A toddler's toy screwdriver is made of two shells, welded together by ultrasound. The other shell has the socket that fits the bench's bolts. Yours closes the tool. Datum: the socket's axis where it crosses the joint plane.

At the joint both shells share one outline: a 30 mm round hub, a shoulder 17 mm wide with 4 mm corners that ends 22 mm from the axis, a shank 13.2 mm wide, and a flared blade about 22 mm wide that ends 57 mm from the axis. The socket's floor sticks out of the other shell as a 26.6 mm disc, 3.2 mm into yours. A 2 mm peg, 2.5 mm long, comes across at 38 mm along the shank. The other shell's joint face is flat; anything that the weld has to melt goes on yours.

The tool gets chewed, thrown and pulled with up to 90 N, and it must stay in one piece. It should be light, and pleasant to hold. Quantity: 100,000 a year.

This shell has to leave room for the socket and still give a sound weld. The hub is hollowed to 26.8 mm, so the other shell's disc drops in with 0.1 mm all round and lines up that end. A post with a 2.2 mm hole takes the peg near the blade, and the two together stop the shells twisting before they are welded.

Short ridges, 0.6 mm wide and 0.3 mm high, run along the middle of the joint face at about 5 mm spacing. They melt first and bond the shells. They leave out the tight corners. The weld's strength under 90 N has to be tested.

ABS welds well to itself and survives being thrown. Most walls are about 1.6 mm, which keeps the tool light. Two places would be more than twice that, and would sink and cool slowly: with only the shank's 10 mm wide hollow running through it, the shoulder would have sides 3.5 mm thick, and the blade's upright fin would be a solid 3.8 mm. So the shoulder has a hollow of its own, 13.8 mm wide and 5.8 mm deep, out to 20.4 mm from the axis, with 2.4 mm corners at that end and a 1.8 mm rounded edge round its floor (square corners would leave only 0.6 mm of wall at the joint). The fin has a 1.2 mm wide slot from the joint that stops about 1.6 mm short of its outer edge, and leaves about 1.3 mm of wall on each side. The hub is 8.6 mm deep with a 2.8 mm rounded edge, and the tip has crossed fins, like a cross-head driver. Square outer edges on the fins would be wrong for a tool that gets chewed, so they are rounded by 0.5 mm, except at the joint. Everything opens toward the joint, so the mould has a straight pull.

The model, in CadQuery:

```python
"""Driver back."""

import math
import cadquery as cq

THIN = 1.6
DRAFT, LEAST = 1.0, 0.55  # degrees: outside faces; ribs and bores
RIDGE_W = 0.6
RIDGE_H = 0.3
RIDGE_SLOPE = 40
RIDGE_PITCH = 5
HUB_D, HUB_HALF = 30, 8.6
PEG_X, PEG_H = 38, 9.3


def outline(plane, corners, grow=0):
    """A convex polygon, anticlockwise through corners (x, y) or (x, y, radius), grown all round; the first corner is sharp."""
    points = [cq.Vector(c[0], c[1]) for c in corners]
    bends = []
    for corner, before, at, after in zip(corners, points[-1:] + points, points, points[1:] + points[:1]):
        a, b = (at - before).normalized(), (after - at).normalized()
        r = max(corner[2] + grow, 0) if corner[2:] else 0
        centre = at + cq.Vector(-a.y - b.y, a.x + b.x) * ((r - grow) / (1 + a.dot(b)))
        ways = (a, (a + b).normalized(), b) if r else (a,)
        bends.append([(centre.x + r * way.y, centre.y - r * way.x) for way in ways])
    sketch = cq.Workplane(plane).moveTo(*bends[0][0])
    for bend in bends[1:]:
        sketch = sketch.lineTo(*bend[0])
        if len(bend) > 1:
            sketch = sketch.threePointArc(bend[1], bend[2])
    return sketch.close()


def block(x0, x1, w, h, angle, r=0):
    """A drafted block from x0 to x1 that stands on the parting plane."""
    sketch = cq.Sketch().rect(x1 - x0, w)
    if r:
        sketch = sketch.vertices().fillet(r)
    return cq.Workplane("XY", origin=((x0 + x1) / 2, 0, 0)).placeSketch(sketch).extrude(h, taper=angle)


def ridges(half):
    """A row of short ridges along the middle of the wall, but not round its corners."""
    line = half.faces("<Z").val().outerWire().offset2D(-THIN / 2)[0]
    length = line.Length()
    count = int(length / RIDGE_PITCH)
    # the row starts at an end of the hub's long arc
    lengths = [edge.Length() for edge in line]
    start = sum(lengths[: lengths.index(max(lengths)) + 1]) / length
    row = cq.Workplane("XY")
    for k in range(count):
        a = line.positionAt((start + k / count) % 1)
        b = line.positionAt((start + (k + 0.8) / count) % 1)
        way = b - a
        if way.Length > 0.99 * 0.8 * length / count:
            plane = cq.Plane(origin=(a + b) * 0.5, xDir=way, normal=(0, 0, -1))
            ridge = cq.Workplane(plane).rect(way.Length, RIDGE_W).extrude(RIDGE_H, taper=RIDGE_SLOPE)
            row.add(ridge.mirror("XZ"))
    return row


bulb = [(48.5, 0), (48.5, 3.4), (41, 10, 4), (35, 10.4, 5), (28, 5.2), (28, 0)]
fin = [(37.5, 9.6), (37.5, -9.6), (45, -11.4, 5), (57, -5.5, 1), (57, 5.5, 1), (45, 11.4, 5)]

# the upright fin; it stays 0.1 inside the flat one's outline, so that their rounded edges meet cleanly
tall = (
    outline("XZ", fin, -0.1)
    .extrude(3, both=True)
    .intersect(block(35, 60, 3.8, 12, DRAFT))
    .faces(">Y or <Y")
    .edges()
    .filter(lambda e: e.Center().x > 38 and e.Center().z > 0.1)
    .fillet(0.5)
)

half = (
    outline("XY", bulb)
    .revolve(360, (0, 0), (1, 0))
    .union(outline("XY", fin).extrude(1.8, taper=2).faces(">Z").edges().fillet(0.5))
    .union(tall)
    .cut(cq.Workplane("XY", origin=(35, 0, 0)).rect(70, 40).extrude(-20))
    .union(cq.Workplane("XY").circle(HUB_D / 2).extrude(HUB_HALF, taper=2).faces(">Z").edges().fillet(2.8))
    .union(block(5, 22, 17, 7.4, 2, 4).faces(">Z").edges().fillet(3.4))
    .union(block(12, 38, 13.2, 6.4, 2).faces(">Z").edges().fillet(5))
)

# a slot in the upright fin, against sink marks
slot = (
    outline("XZ", fin, -THIN - 0.1)
    .extrude(3, both=True)
    .intersect(block(41, 55.25, 1.2, 12, LEAST))
)

# the hollow; its profile's lower side lands on the axis
room = (
    outline("XY", [c if c[1] else (c[0], -THIN) for c in bulb], -THIN)
    .revolve(360, (0, 0), (1, 0))
    .union(block(8, 37, 10, 4.8, 2).faces(">Z").edges().fillet(3.5))
    .union(block(6.6, 20.4, 13.8, 5.8, 2, 2.4).faces(">Z").edges().fillet(1.8))  # the shoulder
    .union(slot)
    .union(
        cq.Workplane("XY")
        .circle(HUB_D / 2 - THIN)
        .extrude(HUB_HALF - THIN, taper=DRAFT)
        .faces(">Z")
        .edges()
        .fillet(2)
    )
)
half = half.cut(room)

half = half.union(ridges(half))

# the post for the other half's peg
post = cq.Workplane("XY", origin=(PEG_X, 0, 0))
half = half.union(post.circle(4.3 / 2).extrude(PEG_H, taper=-LEAST))
half = half.cut(
    cq.Workplane("XY", origin=(PEG_X, 0, 0)).circle(2.2 / 2).extrude(PEG_H - 1, taper=LEAST)
)

result = half
```
